- Carries the right end of a cable crossbar behind a rack panel; removable with every jack fitted.
- Measured in mm from the middle of the panel's face: x right, y back, z up.
- Frame: upright steel, y = 14 to 15.5. At x = 217 to 220.1 its top edge is at z = 6.7, open above; its back is flat down to z = -18.8, with a ledge below at z = -20.3.
- Ear: cheek 1.5 thick, inner face at x = 220.1, with an open-topped fork for an M3 x 5 screw at y = 22, z = -9.5, head outside.
- Nearest jack: reaches x = 213.75.
- Crossbar: underside at z = -3.5, y = 121 to 153; upturned end 8.5 high, outer face at x = 218.5.
- Fitting: comes in from behind 9 high, then drops; nothing may pass z = 22.2.
- Load: 25 N down, or up, at y = 141.
- Must conduct to the ear; damp indoor air.
- Yearly need: 30,000.

A hook and a heel carry the weight without tools. The hook's slot is 1.8 wide over the 1.5 frame, and its nose reaches 8.7 down in front. The arm is 32 deep at the panel, so heel and frame edge lie 25.7 apart and the hook pulls 25 × 125.4 / 25.7 = 122 N. The 6 mm neck above the slot sees 122 × 3.8 / 9 + 122 / 9 = 65 MPa; the slot's round end sees more and may locally yield.

Two kinks raise the lower edge, leaving 18 of depth at the crossbar. That edge is flanged inward to x = 214.5, which stiffens the arm, gives the bar a ledge and clears the jack by 0.75. The top at z = 13 stays under 22.2 when lifted.

A collar drawn 1.2 inward gives the M3 screw 2.7 mm of thread, five turns. It clamps the arm to the ear, stops it lifting off and bonds it.

The arm is 1.5 stainless 304, blanked and then flanged in a press tool. The short flange also stretches and shrinks more easily round the kinks.

The model, in FreeCAD:

```python
"""Right arm."""

import math

import FreeCAD as App
import Part
from FreeCAD import Vector

HEIGHT = 43.6
T = 1.5
PUNCH_R, END_R = 0.8, 2  # least corner of a punch, corners that hands meet
COLLAR_H = 1.2  # tapped collars
WEB_Y = 14
WEB_BACK = WEB_Y + T
CLAMP_Y, CLAMP_Z = 22, -9.5
CLAMP_D = 3
SUPPORT_W, SUPPORT_L = 440, 147
ARM_TOP = 13  # lifted off its sill, the arm stays within the 1U
ARM_FRONT_H, ARM_REAR_H = 32, 18  # brings the bar up under the cables
ARM_FLANGE, ARM_R = 5.5, 2  # the flange passes beside an end jack 17.5 wide
KINK_FRONT, KINK_REAR, KINK_R = 45, 73.5, 7  # from the heel
HOOK_H, HOOK_NECK, HOOK_NOSE, HOOK_SLOT, HOOK_R = 15, 6, 3.5, 1.8, 1.5
ARM_X = SUPPORT_W / 2
HOOK_PLAY = (HOOK_SLOT - T) / 2
HEEL_Y = WEB_BACK + HOOK_PLAY
TIP_Y = HEEL_Y - HOOK_SLOT - HOOK_NOSE
REAR_Y = TIP_Y + SUPPORT_L
NECK_Z, HOOK_Z = ARM_TOP - HOOK_NECK, ARM_TOP - HOOK_H


def side_prism(points, x, depth):
    """A side view, given as (y, z) corners, extruded from x towards -X."""
    corners = [Vector(x, y, z) for y, z in points]
    face = Part.Face(Part.makePolygon(corners + corners[:1]))
    return face.extrude(Vector(-depth, 0, 0))


def round_corners(shape, points, radius):
    """Fillet the edges along X at the given (y, z) corners."""
    edges = [
        edge for edge in shape.Edges
        if any(math.hypot(edge.CenterOfMass.y - y, edge.CenterOfMass.z - z) < 1e-4 for y, z in points)
    ]
    return shape.makeFillet(radius, edges)


def arm_form(inset, over=10):
    """The room inside the right arm's outer (inset 0) or inner (inset T) face, running over its rim."""
    low, high = ARM_TOP - ARM_FRONT_H + inset, ARM_TOP - ARM_REAR_H + inset
    slope = math.atan2(high - low, KINK_REAR - KINK_FRONT)
    shift = inset * math.tan(slope / 2)  # keeps the sloping wall equally thick
    kinks = [(HEEL_Y + KINK_FRONT - shift, low), (HEEL_Y + KINK_REAR - shift, high)]
    front, rear, top = TIP_Y - over, REAR_Y + over, ARM_TOP + over
    x = ARM_X - inset
    form = side_prism(
        [(front, low), *kinks, (rear, high), (rear, top), (front, top)],
        x,
        ARM_FLANGE + over - inset,
    )
    form = round_corners(form, kinks[:1], KINK_R - inset)
    form = round_corners(form, kinks[1:], KINK_R + inset)
    rim = [
        edge for edge in form.Edges
        if all(abs(v.X - x) < 1e-4 and v.Z < ARM_TOP for v in edge.Vertexes)
    ]
    return form.makeFillet(ARM_R + T - inset, rim)


outer, inner = arm_form(0), arm_form(T)
nose_y, low = TIP_Y + HOOK_NOSE, -HEIGHT / 2

# Side view, with the hook
arm = side_prism(
    [(HEEL_Y, low), (REAR_Y, low), (REAR_Y, ARM_TOP), (TIP_Y, ARM_TOP),
     (TIP_Y, HOOK_Z), (nose_y, HOOK_Z), (nose_y, NECK_Z), (HEEL_Y, NECK_Z)],
    ARM_X,
    ARM_FLANGE,
)
arm = round_corners(arm, [(REAR_Y, ARM_TOP), (TIP_Y, ARM_TOP)], END_R)
arm = round_corners(arm, [(TIP_Y, HOOK_Z), (nose_y, HOOK_Z)], HOOK_R)
arm = round_corners(arm, [(nose_y, NECK_Z), (HEEL_Y, NECK_Z)], PUNCH_R)
arm = arm.common(outer).cut(inner)
flange_ends = [
    edge for edge in arm.Edges
    if abs(edge.CenterOfMass.x - (ARM_X - ARM_FLANGE)) < 1e-4
    and min(abs(edge.CenterOfMass.y - HEEL_Y), abs(edge.CenterOfMass.y - REAR_Y)) < 1e-4
]
arm = arm.makeFillet(END_R, flange_ends)

# A tapped collar for the clamp screw
clamp = Vector(ARM_X, CLAMP_Y, CLAMP_Z)
collar = Part.makeCylinder((CLAMP_D + T) / 2, T + COLLAR_H, clamp, Vector(-1, 0, 0))
bore = Part.makeCylinder(CLAMP_D / 2, T + COLLAR_H, clamp, Vector(-1, 0, 0))
arm = arm.fuse(collar).cut(bore).removeSplitter()

result = arm
Part.show(result)
```
